- Outer wall round the front and sides of a mobile robot's upper body. It keeps hands and dust out and takes knocks, but no structural load.
- Datum: floor level under the body's centre; x right, y rearward, z up, mm.
- Outer face: x = ±330; front a vee of 12.5° flanks, apex y = −506, nose R300, corners R70.
- Below: a plate with its top at z = 188. A second wall, set back to x = ±300, closes the sides from y = −300 rearward.
- Above: a deck plate with its top at z = 415 and M4 threads at (±305, −223), (±305, 0), (±305, 223) and (±158.6, −445.2).
- Behind: the rear wall meets it at y = 250, with its lower edge at z = 292.
- Radio opening at least 40 wide and 100 high, centred at x = 0, z = 296. A 2 mm ABS plate, glued to the wall's inner face, closes it.
- Fifty a year.

One piece of 2 mm 5052-H32 goes round the whole front, so the only seams are at the sides. The flat blank is about 2 m long. It is laser-cut, its tabs are bent, and nose and corners are rolled; 5052 bends well and takes powder coating.

Eight tabs, 36 mm wide, fold inward at the top and lie on the deck plate, one over each thread. The wall hangs from them and ends 0.5 mm above the plate below, so it needs no fastening there and lifts off upward. Notches beside each tab let it bend without tearing the wall.

Ahead of y = −272 the wall is full height and overlaps the set-back wall by 28 mm. The overlap alone keeps out neither fingers nor dust: the two walls stand 28 mm apart, and the gap leads into the body round the set-back wall's front edge. The set-back wall's designer is therefore asked for a strip of soft closed-cell foam on each side, 30 mm thick and 20 mm wide. It is glued upright to the set-back wall's outer face, along its front edge, from the plate below to the deck plate; on this wall it would catch under the deck plate when the wall is lifted off. This wall squeezes the strip by 2 mm and reaches 8 mm past it. The strip's top end is bevelled on the outside, so that this wall slides down over it. Until the strip is on, the gap stands open, so no robot may be built without it. Along the sides this wall's lower edge rises to about z = 333 and falls to 292 at the seam. The radio opening is an upright oval of 45 × 110 mm. Edges are broken by 0.25 mm.

CAD program (build123d, mm):

```python
"""Front wall. The white wall of the upper body, hung by tabs on the deck plate."""

import math
from collections import defaultdict
from build123d import *

CLEAR = {2: 2.4, 2.5: 2.9, 3: 3.4, 4: 4.5, 5: 5.5, 6: 6.6, 8: 9.0}
EDGE_BREAK = 0.25  # on cut sheet that a hand can meet
HALF_W, APEX, FLANK, NOSE_R, CORNER_R = 330, 506, 12.5, 300, 70
SKIN, TAB_R = 2, 2  # sheet of the white covers, and the inner radius of its tabs
SEAM = 0.5
CHASSIS_Z, CHASSIS_T = 178, 10
CHASSIS_TOP = CHASSIS_Z + CHASSIS_T
PANEL_HOLE = 22.3
WALL_TOP, WALL_SEAM, WALL_TAB = 417, 250, 36
WALL_EDGE = [(-272, CHASSIS_TOP), (-168, 336, 45), (WALL_SEAM, 292), (365, 368)]  # lower edge of the white wall along the side (y, z)
OVAL_W, OVAL_H, OVAL_Z = 45, 110, 296
DECK_SCREW_PITCH = 223
DECK_FLANK_X = 164
DECK_SCREW_INSET = 25


def outline(points, plane=Plane.XY):
    """A flat face through points (u, v) or (u, v, corner radius)."""
    with BuildSketch() as sketch:
        turning = sum(a[0] * b[1] - a[1] * b[0] for a, b in zip(points, [*points[1:], points[0]]))
        Polygon(*[p[:2] for p in (points if turning > 0 else points[::-1])], align=None)
        for u, v, *radius in points:
            if radius and radius[0]:
                fillet(sketch.vertices().sort_by_distance((u, v, 0))[0], radius[0])
    return plane * sketch.sketch


def rod(at, along, d, length, mode=Mode.ADD):
    add(Solid.make_cylinder(d / 2, length, Plane(at, z_dir=along)), mode=mode)


def strip(points, thickness, plane=Plane.XY):
    """Section of a bent sheet. points (u, v, bend radius) follow its right-hand face; the metal lies to their left."""
    faces = []
    for shift in (0, thickness):
        line = []
        for k, (u, v, *radius) in enumerate(points):
            here = Vector(u, v)
            come = (here - Vector(*points[k - 1][:2])).normalized() if k else None
            go = (Vector(*points[k + 1][:2]) - here).normalized() if k + 1 < len(points) else come
            come = go if come is None else come
            left = Vector(-come.Y - go.Y, come.X + go.X) / (1 + come.dot(go))
            spot = here + left * shift
            line.append((spot.X, spot.Y, radius[0] - math.copysign(shift, come.cross(go).Z) if radius and 0 < k < len(points) - 1 else 0))
        faces.append(line)
    return outline(faces[0] + faces[1][::-1], plane)


def break_edges(part):
    """Breaks the cut edges on both faces of a sheet piece, but for the holes that screws and buttons fill. The flat blank is too large to tumble, and is brushed."""
    beside = defaultdict(list)
    for face in part.faces():
        for edge in face.edges():
            beside[edge].append(face)
    rims, seen = [], set()
    for _ in range(2):
        skin = [max((face for face in part.faces() if face not in seen), key=lambda face: face.area)]
        for face in skin:
            for edge in face.edges():
                other = next(f for f in beside[edge] if f != face)
                if face.normal_at(edge @ 0.5).dot(other.normal_at(edge @ 0.5)) < 0.999:
                    rims += [] if edge.is_closed and edge.length < math.pi * (PANEL_HOLE + 1) else [edge]
                elif other not in skin:
                    skin.append(other)
        seen.update(skin)
    chamfer(rims, EDGE_BREAK)


UP = (0, 0, 1)


def plan(inset=0.0):
    """Corners (x, y, radius) of the outline, anticlockwise from the nose."""
    x, apex = HALF_W - inset, APEX - inset / math.cos(math.radians(FLANK))
    y, nose, corner = apex - x * math.tan(math.radians(FLANK)), NOSE_R - inset, CORNER_R - inset
    return [(0, -apex, nose), (x, -y, corner), (x, y, corner), (0, apex, nose), (-x, y, corner), (-x, -y, corner)]


def end_path(end, stop, inset=0.0):
    """The outline round the front (end -1) or the rear (1), as far as y = stop on both sides."""
    p = plan(inset)
    return [(p[5][0], stop), p[5], p[0], p[1], (p[1][0], stop)] if end < 0 else [(p[2][0], stop), *p[2:5], (p[4][0], stop)]


def flank(x, end, inset=0.0, z=0.0):
    """An upright plane on a flank at x, looking outward, with its y upward."""
    out = Vector(math.copysign(math.sin(math.radians(FLANK)), x), end * math.cos(math.radians(FLANK)))
    return Plane(Vector(x, end * (APEX - abs(x) * math.tan(math.radians(FLANK))), z) - out * inset, x_dir=Vector(UP).cross(out), z_dir=out)


def side_plane(side, y, inset=0.0, z=0.0):
    return Plane((side * (HALF_W - inset), y, z), x_dir=(0, side, 0), z_dir=(side, 0, 0))


def bent_tab(plane, width, points, thickness):
    """A tab across an upright plane; points (outward, up, radius) as for strip."""
    section = Plane(plane.origin, x_dir=plane.z_dir, z_dir=plane.z_dir.cross(Vector(UP)))
    extrude(strip(points, thickness, section), width / 2, both=True)


def notch(plane, width, out, up):
    """Takes away a box across an upright plane, between two distances outward and two heights."""
    add(plane.location * Solid.make_box(width, up[1] - up[0], out[1] - out[0], Plane((-width / 2, up[0], out[0]))), mode=Mode.SUBTRACT)


def through_sides(points):
    """Cuts the figure (y, z) right across the body."""
    extrude(outline(points, Plane.YZ), HALF_W + 10, both=True, mode=Mode.SUBTRACT)


def deck_seats(z=0.0):
    """The walls' tabs under the deck's visible screws."""
    return [side_plane(s, k * DECK_SCREW_PITCH, 0, z) for s in (1, -1) for k in (-1, 0, 1)] + [flank(s * DECK_FLANK_X, end, 0, z) for end in (-1, 1) for s in (1, -1)]


def hidden_seats(z=0.0):
    return [side_plane(s, 325, 0, z) for s in (1, -1)]


def tab_screw(seat):
    return seat.offset(-DECK_SCREW_INSET).origin


end = -1

low, far = CHASSIS_TOP + SEAM, APEX + 10
with BuildPart() as wall:
    extrude(strip(end_path(end, WALL_SEAM + end * SEAM), SKIN, Plane.XY.offset(low)), WALL_TOP - low)
    through_sides([*WALL_EDGE, (far, WALL_EDGE[-1][1]), (far, CHASSIS_TOP)])
    for seat in deck_seats() + hidden_seats():
        if (seat.origin.Y - WALL_SEAM) * end > 0:
            notch(seat, WALL_TAB + 2 * SKIN, (-5, 5), (WALL_TOP - 5.5, WALL_TOP + 1))
            bent_tab(seat, WALL_TAB, [(0, WALL_TOP - 8), (0, WALL_TOP, TAB_R + SKIN), (-DECK_SCREW_INSET - 9, WALL_TOP)], SKIN)
            rod(tab_screw(seat) + (0, 0, WALL_TOP - 5), UP, CLEAR[4], 10, Mode.SUBTRACT)
    if end < 0:
        with BuildSketch(Plane.XZ.offset(APEX - 20)):
            with Locations((0, OVAL_Z)):
                SlotOverall(OVAL_H, OVAL_W, rotation=90)
        extrude(amount=30, mode=Mode.SUBTRACT)
    break_edges(wall.part)

result = wall.part
```
